The left half of a camera aircraft's body, 30 a year. An inner skeleton takes the heavy loads; this half keeps the shape in 1.9 kPa of wind, sun and rain. Positions are (y aft of the nose tip, z above the axis), in mm.

- Right half: meets it at the centre plane.
- Frames inside: radius 161.8 from y 428 to 1314; radius 159.5, centred at z 2.4, y 1590–1599; firewall radius 142.9, centred at z 19, y 1757.
- Engine cowl: from y 1770, radius 146, centred at z 19.
- Hatches: y 432–1222 above z 33; y 1380–1696 above z 138. Nose lid: above a line from (31, 85) to (432, 113).
- Through the side: wing tubes of 47.6 at (1365, 91) and 22.2 at (1572, 91); 20 connector (1470, 94); 38 peg (1278, −3); 24 leg eyes (870 and 1328, −138); 16 fittings at z 0, y 740, 780, 820, 1338; the landing strut's 16 bolt head (1285, −58).
- Belly: 160 camera ball at y 589; landing strut at y 1250; 6 tank vent at y 1352, 60 to the left.
- Nose: 12 probe on the axis; 2.9 screw of the lid's hinge at (36, 65), 13 to the left; 58 camera well at z −57; 6 air-pressure ports (76, 63) and (76, −47).

The skeleton takes the concentrated loads, so this half can be a plain shell. I form it from 5 mm ASA sheet, which stands sunlight and needs only a simple mould at 30 a year. Over a male half-round mould the sheet stretches 1.57 times, which leaves a wall of about 3 mm on average. Split at the centre plane, the half is an open bowl and draws straight off. Its 162 mm inner radius leaves 0.2 mm for glue round the frames, and the outside tapers to meet the cowl.

All openings are routed or drilled afterwards. The wing tubes get 52 and 27 mm holes, so that the skin never carries them. The launch peg gets 42 mm for the same reason. In an 8 g launch 3.9 kN acts at the middle of each free end. Its 38 × 3 mm aluminium tube, held 110 mm either side of the centre, then moves about 1.4 mm at the skin. A 39 mm hole would leave only 0.5 mm, and the skin would take part of the launch load; 42 mm leaves 2 mm. The collar glued round the hole stands out 7 mm, where the peg moves 1.6 mm, so I ask its designer to open its bore from 39.6 to 42 mm. I ask the right half's designer for the same 42 mm hole. The leg eyes turn in 30 mm holes, and the 160 mm ball in one of 168. The strut leans as it swings, and gets 60 mm; its bolt can be taken out through a 26 mm hole in the side. Hatch corners are rounded to 3 mm at the main hatch and 10 mm at the rear one. The edge stops 0.08 mm short of the centre plane for the bond with the other half. Three 4 mm holes low in the belly drain water.

CAD program (CadQuery, mm):

```python
"""Left fuselage half."""

import math
import cadquery as cq

X, Y, Z = cq.Vector(1, 0, 0), cq.Vector(0, 1, 0), cq.Vector(0, 0, 1)
GLUE = 0.2
BUTT = 0.4 * GLUE  # each of two shells that are bonded edge to edge stops so far short of their middle
RADIUS, NOSE, WALL = 165, 430, 3
REAR = [(1500, 165, 0), (1570, 164, 1), (1640, 160, 5), (1705, 154, 11), (1770, 146, 19), (1860, 131, 30), (1950, 113, 40), (2030, 92, 50), (2085, 62, 62)]  # y, radius, centre
COWL_Y = 1770
HATCH_Y = (432, 1222)
HATCH_Z = 33
HATCH_CORNER = 3
REAR_HATCH_Y = (1380, 1696)
REAR_HATCH_Z = 138
REAR_HATCH_CORNER = 10
LID_PLANE = cq.Location((0, HATCH_Y[0], 113), (1, 0, 0), 4)
LEAF_SCREW_Y = (36, 100, 135)
LEAF_SCREW_X = 13
PORTS = [(76, 42), (76, -30)]  # static ports: y, degrees above the side
EYE_Z = -57
EYE_D = 58
SWITCH_Y, SWITCH_D, DRAIN_Y, VENT = (780, 820), 16, (400, 1000, 1450), (60, 1352)  # stop and master switch; drains; the tanks' vent, x and y
CHARGE_Y, VALVE_Y = 740, 1338  # charging socket and fuel valve, flush in the left side like the switches
PANEL_Y = (*SWITCH_Y, CHARGE_Y, VALVE_Y)
PEG_Y = 1278
PEG_Z = -3
PEG_D = 38
PEG_PLAY = 2  # all round the peg, which moves 1.4 at the skin in an 8 g launch
DIHEDRAL = 2
WING = cq.Location((0, 1265, 71), (0, 1, 0), -DIHEDRAL)
SPAR, REAR_SPAR, WING_LOOM = (100, 15), (307, 15), (205, 18)
PLUG_WAY = 26
BALL_AT = cq.Vector(0, 589, -211)
BELLY_HOLE = 168
PIVOT_Y = (870, 1328)
PIVOT_Z = -138
DAMPER_EYE = (1285, -58)
DAMPER_WAY_Y = 1250


def drill(body, holes):
    """Drilled holes: start, direction, diameter, depth."""
    for at, along, d, depth in holes:
        body = body.cut(cq.Workplane(obj=cq.Solid.makeCylinder(d / 2, depth, cq.Vector(at), along)))
    return body


def spot(frame, *point):
    return (frame * cq.Location(point)).toTuple()[0]


def nose_point(turn, inset=0):
    """Radius and y on the nose, and the outward normal there; turn runs from 0 at the tip to 90."""
    s, c = math.sin(math.radians(turn)), math.cos(math.radians(turn))
    normal = cq.Vector(s / RADIUS, -c / NOSE, 0).normalized()
    return cq.Vector(RADIUS * s, NOSE * (1 - c), 0) - normal * inset, normal


def on_hull(y, angle):
    """A point on the skin, so many degrees above the left side, and the outward normal there."""
    point, normal = nose_point(math.degrees(math.acos(1 - min(y, NOSE) / NOSE)))
    s, c = math.sin(math.radians(angle)), math.cos(math.radians(angle))
    return cq.Vector(point.x * c, y, point.x * s), cq.Vector(normal.x * c, normal.y, normal.x * s)


def hull(inset=0):
    turns = range(0, 91, 5)
    ends = [X * (RADIUS - inset * NOSE / RADIUS), Y * (NOSE - inset * RADIUS / NOSE)]
    front = (
        cq.Workplane("XY")
        .spline([nose_point(turn, inset)[0] for turn in turns], tangents=ends, parameters=[math.radians(turn) for turn in turns], scale=False)
        .lineTo(RADIUS - inset, REAR[0][0])
        .lineTo(0, REAR[0][0])
        .close()
        .revolve(360, (0, 0, 0), (0, 1, 0))
    )
    sections = [cq.Workplane("XZ", origin=(0, y, z)).circle(r - inset).val() for y, r, z in REAR]
    return front.union(cq.Workplane(obj=cq.Solid.makeLoft(sections)))


def hatch_opening():
    """The shared opening of the nose lid and the main hatch."""
    _, front_y, front_z = spot(LID_PLANE, 0, 30 - HATCH_Y[0], 0)
    lid_z = spot(LID_PLANE, 0, 0, 0)[2]
    return (
        cq.Workplane("YZ")
        .polyline([(front_y, front_z), (HATCH_Y[0], lid_z), (HATCH_Y[0], HATCH_Z), (HATCH_Y[1], HATCH_Z), (HATCH_Y[1], 200), (front_y, 200)])
        .close()
        .extrude(200, both=True)
        .edges("|X")
        .edges("<Z")
        .fillet(HATCH_CORNER)
    )


def rear_opening():
    """The rear hatch's opening."""
    return (
        cq.Workplane("YZ")
        .center(sum(REAR_HATCH_Y) / 2, REAR_HATCH_Z + 40)
        .rect(REAR_HATCH_Y[1] - REAR_HATCH_Y[0], 80)
        .extrude(200, both=True)
        .edges("|X")
        .fillet(REAR_HATCH_CORNER)
    )


def side_holes():
    """Routed holes in the fuselage's side: y, z, diameter."""
    through = lambda yz, d: (*spot(WING, 135, *yz)[1:], d)
    return [through(SPAR, 52), through(REAR_SPAR, 27), through(WING_LOOM, PLUG_WAY), (PEG_Y, PEG_Z, PEG_D + 2 * PEG_PLAY), *[(y, PIVOT_Z, 30) for y in PIVOT_Y]]


def normal_hole(place, d, depth=WALL, above=2):
    point, normal = place
    return point + normal * above, normal * -1, d, depth + above + 2


def leaf_place(y):
    r = nose_point(math.degrees(math.acos(1 - y / NOSE)))[0].x
    return on_hull(y, 90 - math.degrees(math.asin(LEAF_SCREW_X / r)))


VENT_PLACE = on_hull(VENT[1], -math.degrees(math.acos(VENT[0] / RADIUS)))
KEY_WAY, KEY_WAY_D = on_hull(DAMPER_EYE[0], math.degrees(math.asin(DAMPER_EYE[1] / (RADIUS - WALL / 2)))), 26  # the gas strut's bolt comes out here


def half_holes():
    return [
        ((0, -2, 0), Y, 12.2, 10),
        ((0, 0, EYE_Z), Y, EYE_D + 2 * GLUE, 80),
        ((0, BALL_AT.y, -RADIUS - 2), Z, BELLY_HOLE, 40),
        ((0, DAMPER_WAY_Y, -RADIUS - 2), Z, 60, 12),
        normal_hole(leaf_place(LEAF_SCREW_Y[0]), 3.4),
        *[normal_hole(on_hull(*port), 6) for port in PORTS],
        *[normal_hole(on_hull(y, -86), 4) for y in DRAIN_Y],
        normal_hole(KEY_WAY, KEY_WAY_D),
        *[normal_hole(on_hull(y, 0), SWITCH_D + 0.2) for y in PANEL_Y],
        normal_hole(VENT_PLACE, 6),
    ]


def fuselage_half():
    left_side = cq.Workplane("XY").box(200 - BUTT, COWL_Y + 10, 400, centered=False).translate((BUTT, -10, -200))
    body = hull().cut(hull(WALL)).intersect(left_side)
    body = body.cut(hatch_opening()).cut(rear_opening())
    for y, z, d in side_holes():
        body = body.cut(cq.Workplane("YZ").center(y, z).circle(d / 2).extrude(200, both=True))
    return drill(body, half_holes())


result = fuselage_half()
```
